Job: join a robot's upper arm tube to the cast joint housing at each end, so that the housing can be unscrewed from the finished arm. Measure along the tube's axis from the housing's seam.

- **Housing:** a neck with a 96 mm bore and 5 mm wall, from 0 to 12 mm. It has sixteen radial countersunk M4 holes at 5.6 mm, the first at 11.25°, and a 3 mm wide dowel slot at 0°, 4.5 mm deep from its end.
- **Tube:** aluminium, 90 mm outside, bored to 84.6 mm for 25 mm. It starts at 14 mm.
- **Cover:** a rubber collar with 112.6 mm inside diameter up to 8 mm, narrowing to the tube at 23 mm.
- **Inside:** a wiring harness in loose turns; leave at least 70 mm.
- **Load:** 157 N m in bending or twist, reversing.

Two per arm, 2,000 a year.

One end must come apart and the other need not. So the housing end is screwed, and the tube end is bonded, which spares a thin tube any threads. The part is turned from thick 6061 tube, drilled in a jig and anodised. Its threads and pin holes are masked, because the tube is earthed only through the screws and the cross pins.

The 95.97 mm land fits the neck's bore, and a shoulder 1.5 mm wide stops on the neck's end. The wall here is 9 mm, and M4 screws 12 mm long reach 7 mm into its threads, or 1.75 diameters. A 3 mm dowel clocks the part.

The spigot is 84.5 mm across and 24 mm long, which leaves a 0.05 mm epoxy line. At 157 N m of twist the bond sees 157,000 / (2π × 42.25² × 24) = 0.6 MPa. In bending the peak is twice that, 157,000 / (π × 42.25² × 24) = 1.2 MPa, still under a tenth of the 15 MPa or more at which a structural epoxy shears. Four 4 mm cross pins, 6 mm from the tube's end, hold the angle while the epoxy cures.

The bore is 78 mm throughout. The cross pins are 8 mm long in 6 mm of tube and spigot, so their chamfered ends stand 2 mm into it and leave the harness 74 mm.

The part in CadQuery (millimetres):

```python
"""Tube end."""

import cadquery as cq

FIT = 0.015  # pilots: H7 on g6
PRESS = 0.01  # dowels in their reamed holes
TUBE_BOND = 0.05  # epoxy line in the bored end of an arm tube
LEAD = 0.5  # lead-in chamfer
EDGE = 0.3  # broken edge
NECK_R = 48
NECK_H = 12
NECK_Z = 5.6
M = 4
OUT_COUNT = 16
FLANGE_FOOT = 0.5
DOWEL = (3, 8)
NECK_PIN_DROP = 2.5
NECK_PIN_IN = 4.5
TUBE_R = 45
BORED_WALL = 2.7
TUBE_START = 14
TUBE_END_BORE = 39
SPIGOT = 24
TUBE_PIN = (4, 8)
TUBE_PIN_Z = 6
UPPER_PINS = (45, 135, 225, 315)


def even(count, start=0):
    return [start + 360 * k / count for k in range(count)]


def radial_hole(r, z, d, depth):
    """A hole at 0 degrees that runs inward from radius r."""
    return cq.Workplane("YZ", origin=(r, 0, z)).circle(d / 2).extrude(-depth)


land = NECK_R - FIT
spigot = TUBE_R - BORED_WALL - TUBE_BOND
top = TUBE_START + SPIGOT

end = (
    cq.Workplane("XZ")
    .polyline([
        (TUBE_END_BORE, FLANGE_FOOT), (land, FLANGE_FOOT), (land, NECK_H), (land + 1.5, NECK_H),
        (land + 1.5, TUBE_START), (spigot, TUBE_START), (spigot, top), (TUBE_END_BORE, top),
    ])
    .close()
    .revolve(360, (0, 0, 0), (0, 1, 0))
    .faces("<Z or >Z").edges().chamfer(LEAD)
)
end = end.edges("%CIRCLE").edges(cq.selectors.RadiusNthSelector(-1)).edges(">Z").chamfer(EDGE)

# The radial screws start half a step from 0 degrees, where the dowel sits.
neck_screw = radial_hole(NECK_R, NECK_Z, M, 9.5)
for angle in even(OUT_COUNT, 180 / OUT_COUNT):
    end = end.cut(neck_screw.rotate((0, 0, 0), (0, 0, 1), angle))

# The dowel's reamed hole, with its drill point
ream_r = DOWEL[0] / 2 - PRESS
core = 1.4
ream_end = NECK_R - NECK_PIN_IN
neck_pin = (
    cq.Workplane("XZ", origin=(0, 0, NECK_H - NECK_PIN_DROP))
    .polyline([
        (NECK_R, 0), (NECK_R, ream_r), (ream_end, ream_r), (ream_end, core),
        (ream_end - 1, core), (ream_end - 1 - 0.6 * core, 0),
    ])
    .close()
    .revolve(360, (0, 0, 0), (1, 0, 0))
)
end = end.cut(neck_pin)

# Cross pins clock a bonded tube on its spigot while the epoxy cures, and would hold it without.
tube_pin = radial_hole(TUBE_R, TUBE_START + TUBE_PIN_Z, TUBE_PIN[0] - 2 * PRESS, TUBE_PIN[1] + 1)
for angle in UPPER_PINS:
    end = end.cut(tube_pin.rotate((0, 0, 0), (0, 0, 1), angle))

result = end
```
